To carry one-handed pruning shears safely, this piece ties the ends of the two handles together. It turns on a 2.5 mm rivet in one handle, in a fork 3.4 mm wide whose flat floor lies 4.6 mm behind the rivet, with a 3 × 1.5 mm O-ring beside it as a brake. From the rivet, with x towards the other handle and y to the jaws, it must catch that handle's toe, whose outer face runs from (23.2, -2.2) to (19.5, 8.9) and which a spring pushes outwards with 13 N. A squeeze that moves the toe inwards by about 1.1 mm should free it, after which it swings 86° clear and stays there; a harder squeeze while locked moves the toe in by 4.6 mm, where a 6.4 mm wide groove leaves it room. It gets wet and dirty, and 100,000 a year are needed.

With only 13 N to hold, a moulded arm is enough: PA6-GF30, which does not rust, 3 mm thick to run freely in the fork. It is flat and parts at half its thickness, with edges rounded by 0.4 mm for the fingers.

The catching face of the finger leans inwards like the toe's own face, so the spring's push draws the latch in. A small squeeze lifts the toe off that slope and frees it.

Round the 2.7 mm rivet hole is a recess 6.4 mm wide and 0.75 mm deep. It holds the O-ring, which is squeezed against the fork's cheek and brakes the latch wherever it is left.

A short heel, 4.6 mm behind the hole, meets the fork's floor when the latch is shut. At the other end of the swing the arm itself meets that floor, so no separate stop is needed.

CAD program (CadQuery, mm):

```python
"""Latch."""

import cadquery as cq

LATCH_T, LATCH_HOLE_D = 3, 2.7
FORK_DEPTH = 4.6
RECESS_D = 6.4
RECESS_DEPTH = 0.75
LATCH = [  # its finger leans over the toe, so the spring holds it in; its heel stops on the fork's floor
    (-FORK_DEPTH, 4.8, 0.8), (-FORK_DEPTH, 2.8, 2), (-4, -3.8, 3.9), (12, -5.5, 30), (23.5, -10.8, 2.5), (27.8, -4.8, 7), (25.3, 0.5, 3),
    (23.2, 1.7, 0.6), (22.2, 0.8, 0.6), (23.4, -2.8, 0.8), (18.7, -3.9, 1.5), (11.5, 2.7, 10), (4, 3.5, 10)]


def outline(corners):
    """A face with rounded corners."""
    points = [(x, y) for x, y, _ in corners]
    sketch = cq.Sketch().polygon(points + points[:1])
    for x, y, radius in corners:
        sketch = sketch.vertices(cq.selectors.NearestToPointSelector((x, y, 0))).fillet(radius).reset()
    return sketch


latch = (
    cq.Workplane("XY")
    .placeSketch(outline(LATCH))
    .extrude(LATCH_T / 2, both=True)
    .faces("|Z").edges().fillet(0.4)
    .faces("<Z").workplane(origin=(0, 0, 0))
    .cboreHole(LATCH_HOLE_D, RECESS_D, RECESS_DEPTH)
)

result = latch
```
